A network card slides into a metal server bay, and the solder side of its board must not touch the bay's floor. The board is 76 mm wide; measured from its front edge and centre line, soldered jack leads end at x = 28, the connector's slots begin at x = 107.6, and notches 3 mm deep interrupt the long edges, which run in guide rails and stay bare. Four screw heads, 4 mm across and 1.6 mm high, lie on the underside at x = 43.5 and 95.5, y = -12.4 and 26.4, within a total room of 2 mm below the board; the cover must be V-0, and 100,000 are needed a year.

The job is to cover solder joints in very little height, so a film does it: black V-0 polycarbonate, 0.25 mm thick, with adhesive on one face. It is die-cut, which gives outline and holes in one stroke.

The sheet is 78 x 69.6 mm. It runs from x = 29, 1 mm behind the jack's leads, to x = 107, just short of the connector's slots. Its width leaves 3.2 mm of bare board at each side, so it clears the 3 mm notches and the rails.

Four 4.8 mm holes leave 0.4 mm round the screw heads. The heads therefore seat on the board and not on soft film, which would creep and loosen them. The corners have a 1 mm radius so that they don't lift as the card slides.

The model, in FreeCAD:

```python
"""Insulator."""

import FreeCAD as App
import Part
from FreeCAD import Vector

SIDES = (1, -1)
M2_HEAD_CLEAR = 4.8
INSULATOR_X, INSULATOR_L, INSULATOR_W, INSULATOR_T = 68, 78, 69.6, 0.25  # it begins behind the jack's leads
SINK_AT = (69.5, 7)
FINS = 10
FIN_PITCH = 4.85
POSTS = [(i * 26, j * (FINS - 2) * FIN_PITCH / 2) for i in SIDES for j in SIDES]
SINK_SCREWS = [(SINK_AT[0] + x, SINK_AT[1] + y) for x, y in POSTS]

sheet = Part.makeBox(
    INSULATOR_L,
    INSULATOR_W,
    INSULATOR_T,
    Vector(INSULATOR_X - INSULATOR_L / 2, -INSULATOR_W / 2, 0),
)
corners = [e for e in sheet.Edges if abs(e.tangentAt(e.FirstParameter).z) > 0.9]
sheet = sheet.makeFillet(1, corners)

holes = [
    Part.makeCylinder(M2_HEAD_CLEAR / 2, INSULATOR_T, Vector(x, y, 0))
    for x, y in SINK_SCREWS
]
result = sheet.cut(holes)

Part.show(result)
```
